Under a humanoid's pelvis this part turns the leg, holds its cross joint, and anchors two drive rods.

From the centre of the cross; x along its pins, y forward, z up, in mm:
- Cross: 30 mm cube with 1 mm washers; 8 mm pins in needle bearings 12 mm outside, 10 mm long. The thigh's fork sweeps a radius of 29.1 mm.
- Slewing bearing: underside at z = 41, inner ring 41 mm outside, 20 mm bore, six M3 threads on a 28 mm circle. The outer ring must not be touched.
- Motor shaft: 12 mm with a 4 mm key, down to z = 38; 22.5 N m peak.
- Rod joints: centres at (±44, −38, −15), with 16 mm hubs reaching 18 mm up, tapped M6; 2,000 N each, along rods that lean from 39° back to 72° forward of straight down as the thigh swings.

Two a year.

Three jobs meet within about 60 mm, and bolting separate pieces together would add height between bearing and cross. So it is one block of 7075-T6, milled, with the bearing seats in both ears reamed in line.

The ears stand 32.1 mm apart and the throat's floor is at 30 mm, just outside the fork's 29.1 mm sweep. The M3 heads are sunk into that floor.

A 10 mm web spreads from the hub to both rod posts. With 2,000 N on each, the moment at the hub's edge is greatest with the thigh raised, when the rods pull 72° forward of straight down, on joints 50 mm below the web's middle: 4,000 N × 53 mm = 212 N m. The web is about 87 mm wide there, which gives 146 MPa, or about 150 MPa with the direct pull, a third of the alloy's yield. The posts reach down to z = 3, where the rod joints' hubs end.

On top, a 38 mm face stands 1 mm proud, so only the inner ring is touched. A spigot centres the bearing. The shaft's key drives through a broached keyway, at about 170 MPa on its flank at peak torque.

The part in CadQuery (millimetres):

```python
"""Hip carrier. Turns under the pelvis: the upper fork of the hip, and the lever of both hip rods."""

import cadquery as cq

CLEAR = {2: 2.4, 2.5: 2.9, 3: 3.4, 4: 4.5, 5: 5.5, 6: 6.6, 8: 9}
EDGE_BREAK = 0.4
YOKE_L = 18
CROSS = 30
NEEDLE_SEAT = 11.97
FORK_GAP, FORK_EAR, FORK_W, FORK_THROAT, FORK_BASE = CROSS + 2.1, 10, 26, 30, 10
FORK_END = FORK_THROAT + FORK_BASE
HIP_LEVER = (44, -38, -15)  # the hip rods' upper joints, from the hip's centre
YAW_BORE = 20
YAW_W = 12
YAW_INNER_PCD = 28
YAW_SHAFT = 12
KEYWAY = (7.8, 4.06)
PELVIS_Z = FORK_END + 1
DOWN = (0, 0, -1)


def outline(points, height, z=0):
    """A polygonal plate with rounded corners; the third number of a point is its corner's radius."""
    plate = cq.Workplane("XY", origin=(0, 0, z)).polyline([p[:2] for p in points]).close().extrude(height)
    for px, py, r in points:
        if r:
            plate = plate.edges(cq.selectors.NearestToPointSelector((px, py, z + height / 2))).fillet(r)
    return plate


def both_sides(half):
    return half + [(-p[0], *p[1:]) for p in half[::-1] if p[0]]


def fork_ears():
    """Two ears that hang from the fork's throat, round about the pins' axis x."""
    width = FORK_GAP + 2 * FORK_EAR
    return (
        cq.Workplane("YZ", origin=(-width / 2, 0, 0))
        .moveTo(-FORK_W / 2, FORK_THROAT)
        .lineTo(-FORK_W / 2, 0)
        .threePointArc((0, -FORK_W / 2), (FORK_W / 2, 0))
        .lineTo(FORK_W / 2, FORK_THROAT)
        .close()
        .moveTo(0, 0)
        .circle(NEEDLE_SEAT / 2)
        .extrude(width)
        .edges(cq.selectors.RadiusNthSelector(0))
        .chamfer(EDGE_BREAK)
        .cut(cq.Workplane("XY").box(FORK_GAP, 2 * FORK_W, 3 * FORK_THROAT))
    )


x, y, z = HIP_LEVER
ear, post = FORK_GAP / 2 + FORK_EAR, (8, 10)
plate = both_sides([(ear, 20, 5), (ear, 0, 12), (x + post[0], y + post[1], 0), (x + post[0], y - post[1], 4)])  # a wide web to each post
posts = (
    cq.Workplane("XY", origin=(0, 0, z + YOKE_L))
    .pushPoints([(x, y), (-x, y)])
    .rect(2 * post[0], 2 * post[1])
    .extrude(FORK_THROAT - z - YOKE_L)
    .edges("|Z")
    .fillet(4)
)
top = cq.Workplane("XY", origin=(0, 0, FORK_END))
carrier = (
    fork_ears()
    .union(outline(plate, FORK_BASE, FORK_THROAT))
    .union(posts)
    .union(top.circle(19).extrude(PELVIS_Z - FORK_END))  # bears on the inner ring only
    .union(top.circle(YAW_BORE / 2 - 0.01).extrude(YAW_W))
)

carrier = (
    carrier.copyWorkplane(cq.Workplane("XY", origin=(0, 0, FORK_END + YAW_W)))
    .hole(YAW_SHAFT + 0.02, YAW_W + FORK_BASE)
    .faces(">Z")
    .edges()
    .chamfer(EDGE_BREAK)
)
carrier = carrier.cut(
    cq.Workplane("XY", origin=(0, 0, FORK_THROAT)).box(*KEYWAY, YAW_W + FORK_BASE, centered=(False, True, False))
)  # keyway

carrier = (
    carrier.copyWorkplane(cq.Workplane(cq.Plane((0, 0, FORK_THROAT), (1, 0, 0), DOWN)))
    .polarArray(YAW_INNER_PCD / 2, 30, 360, 6)
    .cboreHole(CLEAR[3], 6, 3.5, FORK_BASE + 1)
)
carrier = (
    carrier.copyWorkplane(cq.Workplane("XY", origin=(0, 0, FORK_END)))
    .pushPoints([(x, y), (-x, y)])
    .cboreHole(CLEAR[6], 10.5, 8, FORK_END)
)

result = carrier
```
